In the middle of a small amphibious robot a pump motor, 29 mm across in its sheath, lies in a half-round cradle; this part, three a year, holds it down and also carries the hinge of an electronics module above. From the motor's axis, the cradle's walls end 1 mm up and take 2.9 mm tapping screws 21.6 mm to each side, and the hinge is a 4 mm pin, 24 mm long, lying across the motor 24.5 mm up, 0.3 mm nearer the pump's head than the screws, with its middle 6.5 mm to one side. The module's eye is 16 mm wide and must be stopped at 55 degrees of lift, when its heel reaches 6.2 mm below the pin; a 50 N sideways knock can strike the module 83 mm from the pin.

The knock decides this part: 50 N at 83 mm twists the hinge with about 4.2 N m. The two lugs stand 16.6 mm apart, just clear of the eye, and each is 3.7 mm thick. They grow straight out of the saddle over the motor.

The clamp is printed solid in PETG, lying on its back face, so that the layers run round the motor and up the lugs. Printed upright, the lugs would be bent across their layers. The pin's hole lies flat in the print and comes out oval, so it is reamed to a light press fit.

The saddle is 12 mm long. Its feet stop 0.7 mm above the cradle's walls, which leaves the screws travel to squeeze the motor. The floor between the lugs lies 6.2 mm below the pin and serves as the stop for the module's heel; toward the front it falls by 1.2 mm to clear the module's arm.

CAD program (build123d, mm):

```python
"""Pump clamp. A saddle that squeezes the pump's motor into its cradle; its fork carries the power module's pivot.

x runs along the motor toward the pump's head, and z up; the motor's axis lies at y = 0, z = 9.
"""

from build123d import *

SERVO_W = 20
POCKET_PLAY = 0.3
PIN_PRESS = 0.03
WALL_OUT = 25
WALL_TOP = SERVO_W / 2
PUMP_X = 9
PUMP_Z = 9
MOTOR_D = 27
JACKET_T = 1
JACKET_R = MOTOR_D / 2 + JACKET_T
CLAMP_L, CLAMP_EAR_T, CLAMP_GAP, CLAMP_SCREW_Y = 12, 5, 0.7, 21.6
CLAMP_HALF = WALL_OUT - POCKET_PLAY
CLAMP_X = PUMP_X - JACKET_T - POCKET_PLAY - CLAMP_L / 2
SADDLE_TOP = 21  # the clamp's shoulders
MODULE_AT, MODULE_DIP = (21.5, -12, 41.5), 14
MODULE = Pos(*MODULE_AT) * Rot(0, MODULE_DIP, 0)
KEEL_PLAY = 0.3
KNUCKLE_Y, KNUCKLE_W = 5.5, 16  # the module's eye; it is this wide to take a knock on the module from the side
PIVOT_X = -17
PIVOT_Z = -12.5
PIVOT_D = 4
PIVOT_L = 24
FORK_R = 7
FORK_DEPTH = 6.2
FORK_FALL = 1.2  # the fork's floor falls away under the module's arm
PIVOT = (MODULE * Pos(PIVOT_X, KNUCKLE_Y, PIVOT_Z)).position
M3_CLEAR = 3.4
LEAD_IN = 0.4
UP = (Align.CENTER, Align.CENTER, Align.MIN)


def side(y):
    """The side view at y; its normal points to -y."""
    return Plane.XZ.offset(-y)


def span(x0, x1, y0, y1):
    """A rectangle between two corners."""
    with BuildSketch(mode=Mode.PRIVATE) as shape:
        with Locations(((x0 + x1) / 2, (y0 + y1) / 2)):
            Rectangle(abs(x1 - x0), abs(y1 - y0))
    return shape.sketch


def outline(points, radii=None):
    """A polygon, with the corners named in radii (index: radius) rounded."""
    with BuildSketch(mode=Mode.PRIVATE) as shape:
        with BuildLine():
            Polyline(points, close=True)
        make_face()
        for index, radius in (radii or {}).items():
            fillet(shape.vertices().sort_by_distance((*points[index], 0))[0], radius)
    return shape.sketch


def prism(sketch, y0, y1):
    """A side view drawn out from y0 to y1."""
    with BuildPart(mode=Mode.PRIVATE) as solid:
        extrude(side(y0) * sketch, amount=y1 - y0, dir=(0, 1, 0))
    return solid.part


def turned(points, radii=None):
    """A solid of revolution about z, from (radius, z) points."""
    with BuildPart(mode=Mode.PRIVATE) as solid:
        revolve(Plane.XZ * outline(points, radii), Axis.Z)
    return solid.part


def bore(d, depth):
    """A hole down from z = 0, with its lead-in."""
    return turned([(0, 0), (d / 2 + LEAD_IN, 0), (d / 2, -LEAD_IN), (d / 2, -depth), (0, -depth)])


FACING_NEAR = Rot(90, 0, 0)
ALONG_X = Rot(0, 90, 0)  # turns +z to +x

foot, floor = WALL_TOP + CLAMP_GAP, PIVOT.Z - FORK_DEPTH
back, front, slot = CLAMP_X - CLAMP_L / 2, CLAMP_X + CLAMP_L / 2, KNUCKLE_W / 2 + KEEL_PLAY
near, far, ear = PIVOT.Y - PIVOT_L / 2, PIVOT.Y + PIVOT_L / 2, foot + CLAMP_EAR_T
saddle = outline([(-CLAMP_HALF, foot), (CLAMP_HALF, foot), (CLAMP_HALF, ear), (-near, ear), (-near, SADDLE_TOP), (far + 3, floor), (near, floor), (near, ear), (-CLAMP_HALF, ear)], {4: 4})
with BuildSketch() as lug:
    with Locations((PIVOT.X, PIVOT.Z)):
        Circle(FORK_R)
    add(outline([(back, floor), (front, floor), (PIVOT.X + FORK_R, PIVOT.Z), (back, PIVOT.Z)]))
    add(span(back - FORK_R, back, floor, PIVOT.Z + FORK_R), mode=Mode.SUBTRACT)
with BuildPart() as clamp:
    extrude(Plane.YZ.offset(back) * saddle, amount=CLAMP_L, dir=(1, 0, 0))
    for y0, y1 in ((near, PIVOT.Y - slot), (PIVOT.Y + slot, far)):
        add(prism(lug.sketch, y0, y1))
    add(prism(outline([(PIVOT.X, floor), (front, floor - FORK_FALL), (front, floor)]), PIVOT.Y - slot, PIVOT.Y + slot), mode=Mode.SUBTRACT)
    add(Pos(PIVOT.X, near, PIVOT.Z) * FACING_NEAR * bore(PIVOT_D - PIN_PRESS, PIVOT_L), mode=Mode.SUBTRACT)
    with Locations(Pos(CLAMP_X, 0, PUMP_Z) * ALONG_X):
        Cylinder(JACKET_R, CLAMP_L, mode=Mode.SUBTRACT)
    with Locations(*[(CLAMP_X, y, foot) for y in (-CLAMP_SCREW_Y, CLAMP_SCREW_Y)]):
        Cylinder(M3_CLEAR / 2, CLAMP_EAR_T, align=UP, mode=Mode.SUBTRACT)

result = clamp.part
```
